On the front tracks' cross bar we need a pair of plates that do two jobs: take the push of the actuator that swings those tracks, and hold the towing shackle.

Datum is the actuator's 12 mm pin, x forward, z up. The bar's top face is at z = −29, and the bar runs from x = −9 to 31. It is 30 mm thick and has 9 mm holes through it at x = 0 and 22 for M8 × 40 screws from below. The shackle's 10 mm bolt sits at x = 65, z = 31.

Across the machine, the actuator's eye is 20 mm wide, and the shackle's eyes stand 45 mm apart inside. One plate goes in each gap between them. The bar's holes lie 16.5 mm either side of the middle.

The actuator can hold 6 kN, shared by both plates, along a line 24° to 52° above rearward. Towing adds up to 2 kN. Outdoors, muddy. Sixteen a year.

Each plate carries 3 kN at the pin. The gap between eye and shackle is 12.5 mm, so I make it 12 mm thick and leave 0.5 mm beside the eye. Laser-cut 6061 is strong enough: 3,000 / (12 × 12) = 21 MPa on the pin's bore.

The outline is simply a line drawn round the foot and two 15 mm radii, one about each hole. That leaves 9 mm of metal beside the pin, or 14 MPa in tension. The pin's bore is reamed to 12 mm because the actuator reverses its load there. The shackle's hole is a plain 11 mm.

The foot is 44 mm long on the 40 mm bar. Two M8 threads enter it from below, 13 mm deep, and the screws fill 10 mm. The thread under the pin is drilled 16.8 mm deep, which leaves 6 mm below the pin's bore.

The model, in CadQuery:

```python
"""Tow lug: x forward, y up, z across from the plate's middle. The origin is the axis that the front tracks swing about, so the actuator's pin is at (249, 44)."""

import math
import cadquery as cq

LEAD_IN = 0.5
COARSE = {3: 0.5, 4: 0.7, 5: 0.8, 6: 1.0, 8: 1.25, 10: 1.5, 12: 1.5, 16: 1.5}  # M12 and M16 are the fine threads of cable glands
CLEAR = {3: 3.4, 4: 4.5, 5: 5.5, 6: 6.6, 8: 9, 10: 11}
CROSS_BAR_U = 260
CROSS_BAR = (40, 30)
ROD_PIN, SHACKLE_PIN, LUG_Y, LUG_THICK = (249, 44), (314, 75), 10.5, 12


def tangents(circles):
    """For circles (x, y, r) in anticlockwise order: the angles at which a belt meets and leaves each."""
    leave = [math.atan2(y1 - y0, x1 - x0) - math.acos((r0 - r1) / math.hypot(x1 - x0, y1 - y0)) for (x0, y0, r0), (x1, y1, r1) in zip(circles, circles[1:] + circles[:1])]
    return [(a, a + (b - a) % math.tau) for a, b in zip(leave[-1:] + leave, leave)]


def around(plane, *circles):
    """The outline round circles (x, y, r) in anticlockwise order, from a corner; r = 0 is a corner."""
    outline = plane.moveTo(*circles[0][:2])
    for (x, y, r), (a, b) in list(zip(circles, tangents(circles)))[1:]:
        here, middle, there = [(x + r * math.cos(t), y + r * math.sin(t)) for t in (a, (a + b) / 2, b)]
        outline = outline.lineTo(*here)
        if r:
            outline = outline.threePointArc(middle, there)
    return outline.close()


TOW_SCREWS = [(CROSS_BAR_U + u, y * (LUG_Y + LUG_THICK / 2)) for u in (-11, 11) for y in (-1, 1)]


def tap(body, plane, points, m, depth):
    """A blind tapped hole, drilled three pitches deeper."""
    core = round(m - COARSE[m], 1)
    return body.copyWorkplane(plane).pushPoints(points).cboreHole(core, m, depth, depth + 3 * COARSE[m])


def make_tow_lug():
    foot = CROSS_BAR[1] / 2
    lug = around(
        cq.Workplane("XY", origin=(0, 0, -LUG_THICK / 2)),
        (CROSS_BAR_U - 22, foot, 0),
        (CROSS_BAR_U + 22, foot, 0),
        (*SHACKLE_PIN, 15),
        (*ROD_PIN, 15),
    ).extrude(LUG_THICK)
    lug = (
        lug.copyWorkplane(cq.Workplane("XY", origin=(0, 0, LUG_THICK / 2)))
        .pushPoints([ROD_PIN])
        .cskHole(12, 12 + 2 * LEAD_IN, 90)
        .pushPoints([SHACKLE_PIN])
        .hole(CLEAR[10])
    )
    return tap(lug, cq.Workplane("XZ", origin=(0, foot, 0)), [(u, 0) for u, z in TOW_SCREWS[::2]], 8, 13)


result = make_tow_lug()
```
